The fan cools an enclosed motor: it draws outside air in along the axis through a rear grille and throws it outward, to be turned forward over the frame. It runs at up to 1,500 rpm in either direction, in outdoor air up to 40 °C. It is fixed for good to a knurled aluminium bush, 58 mm outside and 32 long, which is keyed to the shaft. From the bush's front end as datum, a puller's groove at 24 to 29 mm must stay open, a bearing cap ends 4 mm ahead, and finger safety keeps the blades within 45 mm behind. The surrounding cowl has an inside radius of at least 140 mm. Make 6,000 a year.

Running both ways rules out curved or raked blades, so seven straight radial ones stand on a flat disc, on the grille's side. The fan is 244 mm across, which leaves the air 18 mm or more to turn inside the cowl. Blades are 41 mm high, inside the 45 allowed, and slope down toward the rim.

Tip speed is only 19 m/s, so polypropylene is strong enough. It is injection moulded straight round the bush, whose knurl carries the torque; the plastic never has to hold a key.

The sleeve round the bush is 22 mm long and about 3 thick, and stops 2 mm short of the puller's groove. Disc and blades are of similar thickness, 3 and 2.8 mm, to cool evenly. The blades thin to 1.7 at the top, and that taper lets them leave the mould, which opens along the axis with no slides.

CAD program (OpenSCAD, mm):

```openscad
// Fan.

$fn = 360;

FAN_R = 122;
FAN_WALL = 3;
FAN_BLADES = 7;
FAN_BLADE_H = 42;
FAN_HUB_R = 32.3;
FAN_SLEEVE_L = 22;
BUSH_R = 29;

eps = 0.01;

function unit(v) = v / norm(v);

// The arc of radius r that rounds corner p between its neighbours a and b.
function arc(a, p, b, r, steps = 24) =
    let (
        ua = unit(a - p),
        ub = unit(b - p),
        inward = unit(ua + ub),
        half = acos(ua * ub) / 2,
        centre = p + inward * r / sin(half),
        middle = atan2(-inward[1], -inward[0]),
        sweep = 180 - 2 * half
    )
    [for (i = [0 : steps])
        let (t = middle + sweep * (i / steps - 0.5))
        centre + r * [cos(t), sin(t)]];

// A convex face from counterclockwise corners [u, v], or [u, v, radius] where they are rounded.
module outline(corners) {
    n = len(corners);
    points = [for (c = corners) [c[0], c[1]]];
    polygon([
        for (i = [0 : n - 1])
            each len(corners[i]) == 3
                ? arc(points[(i + n - 1) % n], points[i], points[(i + 1) % n], corners[i][2])
                : [points[i]]
    ]);
}

root = BUSH_R + 1;

// straight blades blow either way round
module blade() {
    base = FAN_WALL - 0.2;
    top = base - 2 * FAN_BLADE_H / tan(89.2);
    intersection() {
        rotate([90, 0, 0])
            linear_extrude(FAN_WALL, center = true)
                outline([
                    [root, 0],
                    [FAN_R - 2, 0],
                    [FAN_R - 4, FAN_BLADE_H - 8, 6],
                    [65, FAN_BLADE_H, 20],
                    [root, FAN_SLEEVE_L - 4]
                ]);
        rotate([90, 0, 90])
            linear_extrude(FAN_R)
                polygon([
                    [-base / 2, 0],
                    [base / 2, 0],
                    [top / 2, FAN_BLADE_H],
                    [-top / 2, FAN_BLADE_H]
                ]);
    }
}

module fan() {
    difference() {
        union() {
            cylinder(h = FAN_WALL, r1 = FAN_R, r2 = FAN_R - 0.1);
            cylinder(h = FAN_SLEEVE_L, r1 = FAN_HUB_R, r2 = FAN_HUB_R - 0.4);
            for (i = [0 : FAN_BLADES - 1])
                rotate([0, 0, -90 + i * 360 / FAN_BLADES])
                    blade();
        }
        translate([0, 0, -eps])
            cylinder(h = FAN_SLEEVE_L + 2 * eps, r = BUSH_R);
    }
}

fan();
```
